- Closes the window through which two motors in a robot's forearm are reached, a short way behind a welding torch: spatter and dust.
- The window is 86 x 56 mm. Round it lies a foam frame nearly 6 mm wide, in a recess of 98 x 68 mm; it stands 0.5 mm above the face and pushes back with about 0.1 MPa.
- The flat pad reaches 59 mm to each side of the window's centre at the top and 57 mm at the bottom, and at least 46 mm up and down. An overhang of 1 mm does no harm.
- Four M4 threads lie at the corners of 100 x 72 mm.
- A plastic clamp with four motor leads, 14 x 28 mm and 32 deep, hangs on the inside by one M4 thread, 26 mm from the centre toward the elbow.
- 500 a year; opened for service.

The lid must stay flat between screws 100 mm apart while the foam pushes it out. Taking a strip 20 mm wide under 0.6 N/mm, 3 mm steel bows about 0.08 mm. A 1.5 mm sheet bends eight times as easily: it would bow about 0.3 mm before the foam's falling push balanced it, and lose more than half of the 0.5 mm of squeeze.

So it is a flat plate of S235, laser-cut, tumbled and painted. Steel also stands up to spatter. There are no bends: the pad is flat, and the recess already sets the squeeze.

The outline is 116 x 88 mm with R8 corners. It overhangs the pad by less than 1 mm near the bottom, and leaves 8 mm from each corner screw to the edge. All five holes are 4.5 mm. The fifth carries the lead clamp, so the leads are held by a screw that can be undone from outside.

The part in CadQuery (millimetres):

```python
"""Motor lid."""

import cadquery as cq

CLEARANCE = {3: 3.4, 4: 4.5, 5: 5.5, 6: 6.6, 8: 9, 10: 11, 12: 13.5}


def corners_of(width, height):
    return [(u * width / 2, v * height / 2) for u, v in ((1, 1), (-1, 1), (-1, -1), (1, -1))]


LID_SIZE = (116, 88)
LID_THICK = 3
LID_BOLTS = corners_of(100, 72)
LEAD_CLAMP_BOLTS = [(-26, 0)]  # holds the leads of the wrist motors

lid = (
    cq.Workplane("XY")
    .box(*LID_SIZE, LID_THICK, centered=(True, True, False))
    .edges("|Z")
    .fillet(8)
    .faces(">Z")
    .workplane(origin=(0, 0, 0))
    .pushPoints(LID_BOLTS + LEAD_CLAMP_BOLTS)
    .hole(CLEARANCE[4])
)

result = lid
```
